- Foot of a free-standing bench stand that holds a probe and a camera over a coil rig.
- Datum: the post's axis; x toward the rig, y toward the back.
- Post: 6 mm rod, 385 long, 0.84 N, tapped M3 in its lower end.
- The arms and what they carry weigh 2.5 N. They pull over with 0.35 N m toward the rig and 0.1 N m toward the back.
- In use the probe is also pushed forward (-y) with 2 N, 124 above the bench.
- The rig's side is at x = 57.
- Rubber pads, 16 x 16 x 1, go under the corners.
- The rig's field is calibrated with the stand in place, so a little magnetic material is allowed this far out.
- Ten a year.

This foot works by weight. It is 92 wide, which leaves 11 mm to the rig, so its edge is 46 mm from the post. At 140 x 10 in steel it weighs 0.94 kg. With post and arms that gives about 0.58 N m against the 0.35 that pulls it over. In aluminium the same foot would give 0.30 and fall over.

The post stands 18 mm from the front edge, and the foot runs 122 mm back under the overhang. The foot's weight then acts 70 mm behind the front edge: 0.65 N m against the probe's 0.25.

It is milled from a block and painted against rust. The post sits in a reamed hole 6.03 wide and 7 deep, filled with retaining compound. A countersunk M3 screw from below pulls it down. The upper edges have a 30° bevel over a 2 mm land.

The model, in build123d:

```python
"""Stand foot. The origin is under the post."""

from build123d import *

SCREW_HOLE = 3.4
SINK_D = 6.9
EDGE = 0.3
FOOT, FOOT_LAND, FOOT_BEVEL = (92, 140, 10), 2, 30      # the land under the bevel
POST_INSET = 18
POST_SEAT = 7
POST_BORE = 6.03                # takes the h9 rod as drawn

width, depth, height = FOOT
with BuildPart() as foot:
    with BuildSketch():
        with Locations((0, depth / 2 - POST_INSET)):
            Rectangle(width, depth)
    extrude(amount=FOOT_LAND)
    extrude(foot.faces().sort_by(Axis.Z)[-1], amount=height - FOOT_LAND, taper=FOOT_BEVEL)
    with Locations((0, 0, height)):
        Hole(POST_BORE / 2, POST_SEAT)
    chamfer(foot.edges().filter_by(GeomType.CIRCLE).sort_by(Axis.Z)[-1], EDGE)
    with Locations(Plane.XY.reverse()):
        CounterSinkHole(SCREW_HOLE / 2, SINK_D / 2, counter_sink_angle=90)

result = foot.part
```
